At the lower front of a racing quadcopter's nose, two 5 mm thick metal cheeks stand with their inner faces 23 mm apart and need to be tied and spaced there. An M2 x 10 screw comes in through each cheek on a common axis, with 1.4 mm of soft bumper under its head. The axis is 5.5 mm above the ground, so the part meets grass and stones, and when the craft comes to rest on its nose the whole 8.4 N of its weight may bear on the middle of the span. Yearly need: 3,000.

A round bar between the cheeks does the job and needs only a lathe. I turn it from 6061-T6 aluminium, which doesn't rust in damp grass.

The length is the 23 mm between the cheeks. After the bumper and the cheek, each M2 x 10 screw has 10 - 1.4 - 5 = 3.6 mm left to engage, so the threads are 5 mm deep. They leave 13 mm of solid bar in the middle.

A diameter of 4 mm keeps 1 mm of wall round the thread. With 8.4 N at mid-span the moment is 8.4 x 23 / 4 = 48 N mm. On a section modulus of 6.3 mm³ that is about 8 MPa, so it takes a knock of about thirty-five times the craft's weight to reach the yield point. The ends have a 0.2 mm chamfer.

CAD program (CadQuery, mm):

```python
"""Chin bar."""

import cadquery as cq

CAGE_X = 14
CAGE_T = 5
CHIN_D = 4
CHIN_THREAD = 5
CHIN_L = 2 * CAGE_X - CAGE_T
diameter = CHIN_D
length = CHIN_L
thread = 2
depth = CHIN_THREAD

bar = (
    cq.Workplane("XY")
    .circle(diameter / 2)
    .extrude(length)
    .edges("%CIRCLE")
    .chamfer(0.2)
    .faces(">Z")
    .workplane()
    .hole(thread, depth)
    .faces("<Z")
    .workplane()
    .hole(thread, depth)
)

result = bar
```
